A welding robot's torch cable, 20 mm thick, hangs from a tension spring so that it doesn't drag on the arm. What is needed is the piece between them: it holds the cable, which slides through it as the wrist moves, and hangs from the spring's end hook, bent from 2 mm wire to the coil's 20 mm diameter. The spring pulls with about 10 N. The piece must go onto the cable from the side, as the ready-made cable has a thick fitting at each end, and must neither kink nor chafe it; it hangs in the spatter near the arc. Output is 1,000 a year.

A short hook would kink the cable, so the cable lies in a trough 100 mm long. It is laser cut from 1.2 mm stainless 304, which stands spatter without paint that would rub off, rolled round a mandrel and tumbled until the edges are smooth.

The trough's radius is 10.5 mm, 0.5 mm more than the cable's, so the cable slides. It wraps 210°, a little past the cable's middle, which leaves a mouth of 20.3 mm for the 20 mm cable.

Two ears carry on from the trough's edges and lean toward each other, to under 3 mm at their tips, so the cable can't jump out. To let it in they must open by 17 mm, more than the sheet can spring, so they are bent apart and closed again by hand at fitting.

Each ear narrows from 40 to 16 mm and has a 5.5 mm eye. The spring's hook passes through both eyes, so its pull also holds the ears together.

The model, in CadQuery:

```python
"""Hanger saddle."""

import cadquery as cq

TORCH_CABLE_D = 20
# a trough that closes over the cable's middle, with two ears
SADDLE_T = 1.2
SADDLE_WIDTH = 100
SADDLE_LEG = 34
SADDLE_WRAP, SADDLE_R = 210, TORCH_CABLE_D / 2 + 0.5  # angle, inner radius
SADDLE_EAR = (40, 16)
SADDLE_EYE = 8
SADDLE_EYE_D = 5.5
SADDLE_BORE = (SADDLE_LEG, 0, SADDLE_R + SADDLE_T)

SADDLE_EAR_OUTLINE = [(0, -SADDLE_EAR[0] / 2), (SADDLE_LEG, -SADDLE_EAR[1] / 2), (SADDLE_LEG, SADDLE_EAR[1] / 2),
                      (0, SADDLE_EAR[0] / 2)]

# X runs from the ear's foot to its tip
ear = (
    cq.Workplane("XY")
    .polyline(SADDLE_EAR_OUTLINE)
    .close()
    .extrude(SADDLE_T)
    .edges("|Z and >X")
    .fillet(8)
    .faces(">Z")
    .workplane(origin=(SADDLE_LEG - SADDLE_EYE, 0, 0))
    .hole(SADDLE_EYE_D)
)
lower_ear = ear.rotate((0, 0, 0), (0, 0, 1), 180).translate((SADDLE_LEG, 0, 0))
upper_ear = ear.translate((SADDLE_LEG, 0, 0)).rotate(SADDLE_BORE, (SADDLE_LEG, -1, SADDLE_BORE[2]), SADDLE_WRAP)

saddle = (
    cq.Workplane("YZ", origin=(SADDLE_LEG, 0, SADDLE_T / 2))
    .rect(SADDLE_WIDTH, SADDLE_T)
    .revolve(SADDLE_WRAP, (0, SADDLE_R + SADDLE_T / 2), (-1, SADDLE_R + SADDLE_T / 2))
    .union(lower_ear)
    .union(upper_ear)
)

result = saddle
```
